Design the short pivot on which a wheel-carrying rocker swings 2 degrees either way inside the leg of a pallet truck. It is pushed in from outside through a plain plastic bush in the leg's rail, 30 mm in bore and 7 mm long in the rail, with a 2 mm flange inside it, and meets the rocker arm behind it. The arm is 8 mm thick and has a 10 mm hole on the pivot's axis with three M4 threads round it, evenly spaced on a 19 mm circle. From the arm's face to the rail's outer face is 10.5 mm, and a lifting deck moves past 2.5 mm further out. The heaviest case is 3.8 kN across the axis. The floor is dusty, and the pivot gets no grease; 1,200 pieces a year.

Everything must fit in 10.5 mm, so the pivot is a disc with a spigot, flush with the rail. I turn it from stainless 303: it cuts freely, and the journal stays clean in its plastic bush without a coating that would alter the fit.

- **Journal:** 29.95 mm in the 30 mm bore. 3,800/(30 x 7) = 18 MPa on the bush, at very slow movement.
- **Spigot:** 9.98 mm, 7 mm long in the 8 mm arm. It takes the shear, 3,800/78 mm² = 49 MPa, so the screws see only tension, from the 6 mm lever between bush and arm.
- **Screws:** three M4 in counterbores 8 mm wide and 4.5 mm deep, so the heads stay below the face and clear the deck.

Spigot, seat and journal are turned in one chucking, which keeps them on one axis. A 0.5 mm chamfer leads both diameters in.

CAD program (build123d, mm):

```python
"""Trunnion. It goes in through the rail's bush; its spigot takes the shear."""

import math
from build123d import *

RAIL_T = 8
LEG_W = 170
TRUNNION_D = 29.95
TRUNNION_PCD = 19
SPIGOT_D = 9.98
SPIGOT_L = 7
BOX_HALF = 66.5
CLEAR = {3: 3.4, 4: 4.5, 5: 5.5, 6: 6.6, 8: 9}
CAP_BORE = (8, 4.5)
LEAD_IN = 0.5


def polar(reach, degrees):
    return reach * math.cos(math.radians(degrees)), reach * math.sin(math.radians(degrees))


def half_section(points):
    """The section of a turned piece, as (radius, z)."""
    with BuildSketch(Plane.XZ) as section:
        Polygon(*points, align=None)
    return section.sketch


TRUNNION_HOLES = [polar(TRUNNION_PCD / 2, 120 * k) for k in range(3)]
TRUNNION_L = LEG_W / 2 - BOX_HALF - RAIL_T


def trunnion_outside():
    r, spigot, c = TRUNNION_D / 2, SPIGOT_D / 2, LEAD_IN
    return [(spigot - c, -SPIGOT_L), (spigot, c - SPIGOT_L), (spigot, 0), (r - c, 0), (r, c), (r, TRUNNION_L)]


with BuildPart() as trunnion:
    revolve(half_section([(0, -SPIGOT_L), *trunnion_outside(), (0, TRUNNION_L)]), Axis.Z)
    with Locations(*[(x, y, TRUNNION_L) for x, y in TRUNNION_HOLES]):
        CounterBoreHole(CLEAR[4] / 2, CAP_BORE[0] / 2, CAP_BORE[1], TRUNNION_L)

result = trunnion.part
```
